- Holds a battery pack down on a flat tray in a robot that is also carried by van.
- Pack: 220 long, 180 wide, 70 high, 4.2 kg. Its socket sits on one end face, from 52 to 76 off the middle.
- Two foam pads, 40 × 40 × 5, lie between part and pack, 60 either side of the middle. They should be squeezed by about a third.
- Tray: 5 mm aluminium, tapped M4 at 128 from the pack's middle along its length, 14 either side of the centre line.
- Room along the tray: 140 from the middle at one end, 152 at the other, where a circuit board begins.
- Load: 3 g upward, 124 N.
- Staff remove it to change the pack. 150 a year.

A single bent strip over the pack's length does the job: 5052-H32, which bends without cracking, laser-cut and folded four times.

Inside height is 73.5, the pack's 70 plus pads squeezed from 5 to 3.5. The legs stand 1 mm off each end of the pack, so they also stop it sliding endways. Sideways only friction holds it, which a shake test has to prove.

The strip is 50 wide, so its edge lies 27 mm from the socket, and 2 thick. At 3 g each pad lifts with 62 N, 52 mm from the leg: 3.2 N·m on 33 mm³ is 97 MPa, about half of yield. The feet end at 138, inside the tray's edge and clear of the board. Each has two 4.5 mm holes, outside the pack where a key reaches them.

CAD program (CadQuery, mm):

```python
"""Battery strap."""

import cadquery as cq

SIDES = (1, -1)
CLEAR = {2: 2.4, 3: 3.4, 4: 4.5, 5: 5.5, 6: 6.6, 8: 9}  # clearance holes, ISO 273 medium
BATTERY_D = 220
BATTERY_H = 70
PAD_T = 5
PAD_SQUEEZE = 0.3
STRAP_W, STRAP_T, STRAP_FOOT, STRAP_SCREW_X = 50, 2, 138, 128
STRAP_H = BATTERY_H + PAD_T * (1 - PAD_SQUEEZE)
STRAP_SCREWS = [(s * STRAP_SCREW_X, y) for s in SIDES for y in (-14, 14)]

STRAP_SIDE = BATTERY_D / 2 + 1 + STRAP_T / 2
inner, outer = STRAP_SIDE - STRAP_T / 2, STRAP_SIDE + STRAP_T / 2


def is_bend(edge):
    return abs(edge.Center().x) < STRAP_FOOT - 1


def is_inside(edge):
    return STRAP_T / 2 < edge.Center().z < STRAP_H + STRAP_T / 2


half = [
    (inner, STRAP_H),
    (inner, 0),
    (STRAP_FOOT, 0),
    (STRAP_FOOT, STRAP_T),
    (outer, STRAP_T),
    (outer, STRAP_H + STRAP_T),
]
strap = (
    cq.Workplane("XZ")
    .polyline([*half, *((-x, z) for x, z in half[::-1])])
    .close()
    .extrude(STRAP_W / 2, both=True)
)

# bends with an inside radius of one thickness
strap = strap.edges("|Y").filter(lambda e: is_bend(e) and is_inside(e)).fillet(STRAP_T)
strap = strap.edges("|Y").filter(lambda e: is_bend(e) and not is_inside(e)).fillet(2 * STRAP_T)

screw_holes = cq.Workplane("XY").pushPoints(STRAP_SCREWS).circle(CLEAR[4] / 2).extrude(STRAP_T)
strap = strap.cut(screw_holes)

result = strap
```
